The spray nozzles of a farm drone hang on rods that hit crops, crates and boots, and this part lets a rod swing aside and come back. From the face that it butts against, a nylon spigot 13 mm across reaches 12 mm down into it, crossed at 5 mm by a 2.9 mm screw; the rod, a tube 14 mm outside with a 1 mm wall, starts 23 mm down and has two opposite 5 mm holes at 33 mm, in line with the screw. The nozzle's flat fan must keep its direction, rod and nozzle pull with up to 5 N in a jolt, and sun and crop chemicals reach the part all season; the fleet takes 4,000 a year.

Silicone bends far without a set and stands sun. The part is pressed between two mould halves, round a core from each end.

The 11 mm between spigot and rod are the joint. There the wall is 5 mm round a 10 mm bore, a section of about 235 mm², so a 5 N jolt stretches it with only 0.02 MPa while a sideways knock can still fold it. How far the rod swings in the rotor's wash has to be tested.

Both ends grip by squeeze: the upper bore is 12.6 mm, narrowing to 12.2, on the 13 mm spigot, and the lower is 13.7 mm on the 14 mm rod. Friction alone wouldn't keep the fan's direction. The cross screw passes a 3 mm hole at the top, and two tapered pips at the bottom snap into the rod's holes. The rod goes in 20 mm, up to a step. The outside tapers from 21 to 18.6 mm.

CAD program (FreeCAD, mm):

```python
"""Soft root. The face that it butts against is at z = -33, and the rod hangs from it towards -z."""

import math
import FreeCAD as App
import Part
from FreeCAD import Vector

SIDES = (1, -1)


def tan(angle):
    return math.tan(math.radians(angle))


def peg(at, along, d, length, draft=0.0):
    """A round bar from a point; with draft it narrows towards its far end."""
    far = d / 2 - length * tan(draft)
    if draft:
        return Part.makeCone(d / 2, far, length, Vector(*at), Vector(*along))
    return Part.makeCylinder(d / 2, length, Vector(*at), Vector(*along))


def spun(profile):
    """A profile of (radius, distance along the axis), turned all round."""
    points = [Vector(r, 0, z) for r, z in profile]
    face = Part.Face(Part.makePolygon(points + points[:1]))
    return face.revolve(Vector(0, 0, 0), Vector(0, 0, 1), 360)


MOUNT_COLLAR_Z = -33
SPIGOT_D = 13
SPIGOT_END = -45
ROOT_END, ROOT_SCREW_Z, PIP_Z, PIP_D = -76, -38, -66, 5  # a cross screw holds the root, and two pips in it hold the rod
ROD_D = 14
ROD_TOP = -56

root = spun([(SPIGOT_D / 2 - 0.2, MOUNT_COLLAR_Z), (10.5, MOUNT_COLLAR_Z), (9.3, ROOT_END), (ROD_D / 2 - 0.15, ROOT_END), (ROD_D / 2 - 0.15, ROD_TOP), (5, ROD_TOP),
             (5, SPIGOT_END), (SPIGOT_D / 2 - 0.4, SPIGOT_END)])
root = root.multiFuse([peg((0, s * (ROD_D / 2 + 0.3), PIP_Z), (0, -s, 0), PIP_D + 0.3, 1.2, 40) for s in SIDES])
root = root.cut(peg((0, -15, ROOT_SCREW_Z), (0, 1, 0), 3, 30))

result = root.removeSplitter()
Part.show(result)
```
